Four of these stand at the door openings of a driver's cab on a reach stacker, one at each edge of each door. Take the top of the cab's steel floor as zero. The underside of the roof plate is at 1,525.

The door is a flat steel sheet that closes against the part's outer face. Weld-on hinges, 140 high, go on the rear ones. On the front ones the door's latch swings round behind the part, in a plane 70.5 in from that outer face, and must pass freely but with little play. A sill and a roof rail, both 70 square, butt against it in line with the door.

A hoist or a careless fitter may push the roof's corner sideways with 2 kN, and one part must take that alone. Paint protects it. 1,600 a year.

The latch sets the depth: a section of 70 leaves it 0.5. But stock tube of this size may measure up to 70.7, and paint adds about 0.1 on each face, so a tube taken as it comes could jam the latch by 0.4. Each front one is therefore gauged where the latch passes, from 800 to 920 above the floor. It measures 70.0 at most there before painting, which leaves the latch 0.3, and a thicker one is ground down to that across its inner face. That takes 0.7 at most off the wall, at a height where the sideways push bends the tube less than half as much as at its foot. A square tube of 70 also meets the sill and the roof rail flush, and gives the door and its hinges a flat face to lie on. A round tube would offer neither.

The wall follows from the sideways push. As a post clamped at its foot it sees 2 kN × 1.525 m = 3.05 kN m. A tube 70 × 70 × 4 with its rounded corners has a section modulus of 20,600 mm³, so that makes 148 MPa in S355. The wall of 4 also takes the hinge welds without burning through.

The part is a straight length of 1,525, sawn square at both ends and welded to floor and roof. It has no holes, so all four are cut the same, and any that measures 70.0 or less fits any corner. Stock tube with rounded corners of 8 needs no tooling and, but for that grinding, no further work.

CAD program (OpenSCAD, mm):

```openscad
// Cab pillar.

$fn = 96;

DECK = 1800;
FRAME_T = 20;
CAB_LUG_H = 100;
CAB_RAM_Z = DECK + FRAME_T + CAB_LUG_H;
CAB_UNDER = CAB_RAM_Z + CAB_LUG_H;
CAB_FLOOR_T = 15;
CAB_ROOF = 3560;
CAB_FLOOR = CAB_UNDER + CAB_FLOOR_T;
PILLAR = 70;  // at most, before painting, where the latch passes a front one; a thicker tube is ground down there
PILLAR_WALL = 4;
PILLAR_R = 8;

module centred(width, height, r) {
    offset(r = r)
        square([width - 2 * r, height - 2 * r], center = true);
}

linear_extrude(height = CAB_ROOF - CAB_FLOOR)
    difference() {
        centred(PILLAR, PILLAR, PILLAR_R);
        centred(PILLAR - 2 * PILLAR_WALL, PILLAR - 2 * PILLAR_WALL, PILLAR_R - PILLAR_WALL);
    }
```
